This part bends a finger joint by air in a therapy glove, from straight to 80°, and pulls it back by vacuum. It works between two steel eyes, 1 mm thick with 9.6 mm holes, whose facing sides lie 34 mm apart along an arc of 42° when the hand rests; the joint lies 20 mm inside that arc, the cloth 9.7 mm inside it, and the next finger's row is 22 mm away at the nearest. Each eye has a notch toward the finger, 2.9 mm wide and reaching 5.65 mm from the axis. Through each eye comes a rigid nipple with an 8.2 mm seat and, 1 mm outside the eye, a 9 mm barb. Working pressure is 80 kPa, at most 90, with vacuum to 75 kPa; the thrust should reach 10 N, before any loss by arching. Yearly need: 120,000.

Ten newtons at 80 kPa needs 125 mm². Ribs of 16 mm and roots of 10.6 mm with a 0.5 mm wall give a mean diameter of 12.8 mm, 129 mm² and 10.3 N, and they clear the cloth by 1.7 mm.

It is blow moulded from a PP-EPDM vulcanisate of 40 MPa, soft enough for air to move. I mould it to the resting arc: it then shortens by 15 mm to straight and lengthens by 13 mm to 80°, so its spring is shared between both strokes. Ten ribs divide that travel, with folds rounded to 0.3 mm inside.

The necks have a 7.6 mm bore, stretched by 8% on the seats to seal, and are 5.5 mm long with a lead-in at the mouth. A 2.6 mm key on each fills the eye's notch with 0.15 mm play a side, so the curve can't roll off the finger.

CAD program (CadQuery, mm):

```python
"""Long bellows."""

import math
import cadquery as cq

NECK_BORE = 7.6
NECK_L = 5.5
NECK_LEAD = 31  # the trimming cutter's cone leaves a lead-in in each neck
LONG = (34, 42, 10, 0.5, NECK_L)
RIB_D, ROOT_D, FOLD_R = 16, 10.6, 0.3  # crests and roots are round, with this radius inside the fold
KEY_W, KEY_REACH, KEY_PLAY = 2.6, 5.5, 0.15  # a key on each neck lies in a notch of the eye, and sets the plane of the curve
STRIP_T = 1


def arc_radius(bellows):
    return bellows[0] / math.radians(bellows[1])


def arc(bellows, s):
    """The place s along a bellows. A chain runs toward -x and curls toward -z."""
    radius = arc_radius(bellows)
    turn = cq.Location((0, 0, 0), (0, 1, 0), -math.degrees(s / radius))
    return cq.Location((0, 0, -radius)) * turn * cq.Location((0, 0, radius))


def station(bellows, s):
    """The place s along a bellows from its start, seen from its middle."""
    return arc(bellows, s - bellows[0] / 2)


def slab(x0, x1, y0, y1, z0, z1):
    """A box between these limits; the keys are made from it."""
    return cq.Workplane("XY").box(x1 - x0, y1 - y0, z1 - z0, centered=False).translate((x0, y0, z0)).val()


def bellows_form(bellows, inside=False, past=0):
    """A bellows' outside about its middle, or the air inside it; past lengthens the necks."""
    length, _, ribs, wall, far_neck = bellows
    inset, pitch = wall * inside, (length + 2 * FOLD_R) / ribs
    top, bottom, neck = RIB_D / 2 - FOLD_R - wall, ROOT_D / 2 + FOLD_R, NECK_BORE / 2 + wall - inset
    flank = math.atan2(top - bottom, pitch / 2) + math.asin((2 * FOLD_R + wall) / math.hypot(top - bottom, pitch / 2))

    def fold(centre, radius):
        """The round faces of a crest or root, with the half width and radius of their rims."""
        half, r = abs(radius) * math.sin(flank), centre + radius * math.cos(flank)
        faces = (
            cq.Workplane("XY")
            .moveTo(half, 0)
            .lineTo(half, r)
            .threePointArc((0, centre + radius), (-half, r))
            .lineTo(-half, 0)
            .close()
            .revolve(360, (0, 0, 0), (1, 0, 0))
            .faces("%TORUS")
            .vals()
        )
        return faces, half, r

    def end(way, reach):
        """The faces of a neck, with the half width and radius of the rim where the flank begins."""
        if inside:
            lead = wall * math.tan(math.radians(NECK_LEAD))
            mouth = [(reach - lead, neck), (reach, neck + wall), (reach + 1, neck + wall)]
        else:
            mouth = [(reach, neck)]
        outline = [(-inset, bottom), (-inset, neck), *mouth, (mouth[-1][0], 0)]
        tip = (-inset - 1, 0)  # closes the profile; the cone it makes is left out
        faces = (
            cq.Workplane("XY")
            .polyline([(way * x, r) for x, r in [*outline, tip]])
            .close()
            .revolve(360, (0, 0, 0), (1, 0, 0))
            .faces()
            .filter(lambda f: way * f.Center().x > -inset - 0.1)
            .vals()
        )
        return faces, inset, bottom

    crest_fold, root_fold = fold(top, FOLD_R + wall - inset), fold(bottom, -FOLD_R - inset)

    # Ends, crests and roots are turned about the curved axis, each at its own place; straight flanks join them
    turns = [
        (0, *end(1, NECK_L + past)),
        *[(k * pitch / 2 - FOLD_R, *(crest_fold if k % 2 else root_fold)) for k in range(1, 2 * ribs)],
        (length, *end(-1, far_neck + past)),
    ]

    def rim(s, x, r):
        circle = cq.Workplane("YZ", origin=(x, 0, 0)).circle(r).edges().val()
        return circle.moved(station(bellows, s))

    faces = [face.moved(station(bellows, s)) for s, turned, _, _ in turns for face in turned]
    faces += [
        cq.Face.makeRuledSurface(rim(s0, -half0, r0), rim(s1, half1, r1))
        for (s0, _, half0, r0), (s1, _, half1, r1) in zip(turns, turns[1:])
    ]
    body = cq.Solid.makeSolid(cq.Shell.makeShell(faces)).fix()

    key = slab(
        -2 * wall, STRIP_T - KEY_PLAY - inset,
        inset - KEY_W / 2, KEY_W / 2 - inset,
        inset - KEY_REACH, 1 - NECK_BORE / 2,
    )
    near_key = key.moved(station(bellows, 0))
    far_key = key.moved(station(bellows, length) * cq.Location((0, 0, 0), (0, 0, 1), 180))
    return cq.Workplane(obj=body).union(cq.Workplane(obj=near_key)).union(cq.Workplane(obj=far_key))


bellows = LONG

result = bellows_form(bellows, past=0.5).cut(bellows_form(bellows, inside=True))
```
